This part joins a cantilevered platform to a lift carriage so that the platform can be unbolted.

Datum: y = 0 at the platform's turning axis, z = 0 at the underside of its arms. Two arms end square against the part. They are channels 140 mm high with 60 mm flanges and 4 mm walls, their webs at y = −281 and y = 70 mm, both open outward. A deck rests on top at z = 140 mm. The carriage offers a flat 12 mm plate from y = −345 to 250 and z = −10 to 190 mm, with M12 threads at y = −311, 35 and 100, each at z = 30 and 110 mm.

Worst loads are 2.5 kN of weight and 1.9 kN m pulling the top away from the carriage. Damp air, two a year.

The arms need a stiff flange to be welded to, and the carriage needs a flat one to be bolted against. A single 12 mm plate of S235 gives both; it is laser-cut to 479 × 146 mm, with 4 mm beyond the arms' flange tips for the weld. Its top edge ends level with the arms, so the deck lies on all of them.

Six 13.5 mm holes follow the carriage's threads. If the plate tips about its lower edge, the bolts stand 36 and 116 mm above it, and each upper bolt takes about 5 kN, which is light for an M12. The outer four sit inside the open channels, 26 mm from web and flange, so the bolt pull has a short way into the arms.

A 210 × 75 mm window between the arms takes out 1.5 kg where nothing is attached.

The model, in CadQuery:

```python
"""Back plate.

x is the brief's y, and y is the brief's z plus 1295 mm. The thickness runs along z, from the arms at z = 0 to the carriage.
"""

import cadquery as cq

CLEAR = {3: 3.4, 4: 4.5, 5: 5.5, 6: 6.6, 8: 9, 10: 11, 12: 13.5, 16: 17.5}  # ISO 273 clearance holes
BEAM = (140, 60, 4)
BEAM_Z = 1295
BEAM_TOP = BEAM_Z + BEAM[0]
BACK_T = 12
ARM_Y = (-281, 70)
PLATFORM_BOLTS = [(y, z) for y in (-311, 35, 100) for z in (1325, 1405)]


def rectangle(u0, u1, v0, v1):
    return [(u0, v0), (u1, v0), (u1, v1), (u0, v1)]


def plate(corners, t, holes=None, windows=()):
    """A flat piece on z = 0. holes: {diameter: centres}; windows: the corners of each cut-out."""
    piece = cq.Workplane("XY").polyline(corners).close().extrude(t)
    for window in windows:
        piece = piece.cut(cq.Workplane("XY").polyline(window).close().extrude(t).edges("|Z").fillet(10))
    for d, centres in (holes or {}).items():
        piece = piece.cut(cq.Workplane("XY").pushPoints(centres).circle(d / 2).extrude(t))
    return piece


corners = rectangle(ARM_Y[0] - BEAM[1] - 4, ARM_Y[1] + BEAM[1] + 4, BEAM_Z - 6, BEAM_TOP)

result = plate(corners, BACK_T, {CLEAR[12]: PLATFORM_BOLTS}, windows=[rectangle(-230, -20, 1325, 1400)])
```
